The wall behind a benchtop pipetting robot's deck carries its cross rail; 100 a year. Front face, x/z in mm from the middle of its foot.

Rail: M4 screws every 40 from x -180 to 180, z 134.5 and 157.5, entering 7 mm. Rail stops: M3 at ±216/140, ±216/158. Cover standoffs: M4 at -168/328, -125/349, 215/349. Sensor: M5 x 0.5 at 201/218. Cables: 16 mm grommet hole at -167/288. From behind, motor at 203/104: 22 mm boss, M3 on a 31 mm square. Belt idler: M5 bolt at -217/104, shifting 4 mm along x.
Base plate: M4 screws up at x 0, ±150. Posts at x ±225: M4 screws at z 186, 336. A lid rests at z 356.

Pressing tips on puts 120 N upward 249 mm ahead of this face. Spills on the deck must not pass. The machine weighs 33.6 kg of 40 allowed.

Everything on the cross axis refers to this one face, so I mill it from a single plate of aluminium 6061-T6, 450 x 356 x 8 mm, and powder coat it with the rail's seat, the motor's bore and the threads masked: the coat is uneven, and at 0.06 mm or more a side it would close the 22.1 mm bore below the boss's 22 mm. In steel it would weigh 6.4 kg more and use up the whole allowance.

Eight millimetres take the rail screws' 7 mm, so no tip stands out behind. They also leave 2 mm on either side of the M4 threads in the side edges, where the posts are screwed on and stiffen the wall.

The head's push gives 120 N x 249 mm = 30 N·m. The weakest section is the foot, where a shallow bay leaves 7 mm: 30,000 / 3,675 mm³ = 8 MPa, even if the posts took nothing. A second 1 mm bay surrounds the sensor.

The idler's bolt sits in a 10 x 5.5 mm slot, so the belt is tensioned by shifting it. No opening comes lower than the motor's screw holes, about 85 mm above the foot. Silicone under the foot alone is not enough, as the side edges only butt against the posts: it must also run up both side seams to that height and under the posts' feet. Then spills stay in front.

The part in build123d (millimetres):

```python
"""Wall. Its front looks toward -Y; the brief's datum, the middle of the foot on the front face, lies at x 0, y 300, z 114."""

from build123d import *

WAY = {"+X": (1, 0, 0), "-X": (-1, 0, 0), "+Y": (0, 1, 0), "-Y": (0, -1, 0), "+Z": (0, 0, 1), "-Z": (0, 0, -1)}
PITCH = {2.5: 0.45, 3: 0.5, 4: 0.7, 5: 0.8, 6: 1, 8: 1.25, 10: 1.5}  # ISO metric coarse threads
CLEAR = {2.5: 2.9, 3: 3.4, 4: 4.5, 5: 5.5, 6: 6.6}  # ISO 273 clearance holes
CUT = Mode.SUBTRACT


def grid(firsts, seconds):
    return [(a, b) for a in firsts for b in seconds]


def about(middle, width):
    return middle - width / 2, middle + width / 2


def square(middle, a, b):
    return grid(about(middle[0], a), about(middle[1], b))


def row(middle, pitch, count):
    return [middle + pitch * (k - (count - 1) / 2) for k in range(count)]


def on(side, level, spots):
    """Places on a face that looks toward side; each spot gives the two other coordinates."""
    k = "XYZ".index(side[1])
    x, y, z = WAY[side]
    return [Plane((*s[:k], level, *s[k:]), x_dir=(abs(z) - y, x, 0), z_dir=(x, y, z)).location for s in spots]


def both(x, spots):
    """The same places on the left and on the right, looking outward."""
    return on("-X", -x, spots) + on("+X", x, spots)


PLATE_Z = 114
INNER = 225
WALL_Y = (300, 308)
TOWER_Z = 470
WALL_FEET = grid((-150, 0, 150), [304])
POST_TOP = (304, 450)
BOX_SCREWS = [(-168, 442), (-125, 463), (215, 463)]
RECESS = 1
GANTRY_PORT = (-167, 402)
X_RAIL_L = 416
X_RAIL_Z = 260
X_RAIL_SCREWS = grid(row(0, 40, 10), about(X_RAIL_Z, 23))
STOP = (16, 38, 20)
STOPS = grid(about(0, X_RAIL_L + STOP[0]), [X_RAIL_Z + 3])
STOP_SCREWS = grid([0], (-9, 9))
BELT_Z = 218
DRIVE_X = 203
IDLER_X = -217
X_MOTOR_SCREWS = square((DRIVE_X, BELT_Z), 31, 31)  # NEMA 17
X_SENSOR = (201, 332)
HOOD_AXIS = (178, 292)
PIVOT = (162, 37)
PIVOT_AT = (HOOD_AXIS[0] + PIVOT[0], HOOD_AXIS[1] + PIVOT[1])
PIVOT_TIE = (-36, -29)


def moved(spots, *middles):
    return [(m[0] + a, m[1] + b) for m in middles for a, b in spots]


def block(x, y, z, mode=Mode.ADD):
    with Locations((min(x), min(y), min(z))):
        Box(abs(x[1] - x[0]), abs(y[1] - y[0]), abs(z[1] - z[0]), align=Align.MIN, mode=mode)


def drill(places, d, depth=None):
    with Locations(places):
        Hole(d / 2, depth)


def tap(places, d, depth):
    """A blind thread, with its core hole two pitches deeper."""
    drill(places, d, depth)
    drill(places, d - PITCH[d], depth + 2 * PITCH[d])


def counterbore(places, d, across, depth):
    with Locations(places):
        CounterBoreHole(CLEAR[d] / 2, across / 2, depth)


front = WALL_Y[0]
with BuildPart() as p:
    block((-INNER, INNER), WALL_Y, (PLATE_Z, TOWER_Z))
    with BuildSketch(Plane.XZ.offset(-front)):  # shallow bays behind the deck and round the X sensor
        with Locations((0, PLATE_Z)):
            RectangleRounded(2 * INNER - 12, 124, 36)
        with Locations((INNER, 338)):
            RectangleRounded(118, 60, 11)
    extrude(amount=-RECESS, mode=CUT)
    with BuildSketch(Plane.XZ.offset(-front)):  # the idler shifts here to tension the belt
        with Locations((IDLER_X, BELT_Z)):
            SlotOverall(10, CLEAR[5])
    extrude(amount=front - WALL_Y[1], mode=CUT)
    drill(on("-Y", front, X_RAIL_SCREWS + BOX_SCREWS), 4)
    drill(on("-Y", front, moved(STOP_SCREWS, *STOPS)), 3)
    drill(on("-Y", front, [(DRIVE_X, BELT_Z)]), 22.1)
    counterbore(on("-Y", front, X_MOTOR_SCREWS), 3, 6.5, 3.5)
    drill(on("-Y", front, [X_SENSOR]), 5)
    drill(on("-Y", front, [GANTRY_PORT]), 16)
    tap(on("-Z", PLATE_Z, WALL_FEET), 4, 12)
    tap(both(INNER, [POST_TOP] + moved([PIVOT_TIE], PIVOT_AT)), 4, 13)

result = p.part
```
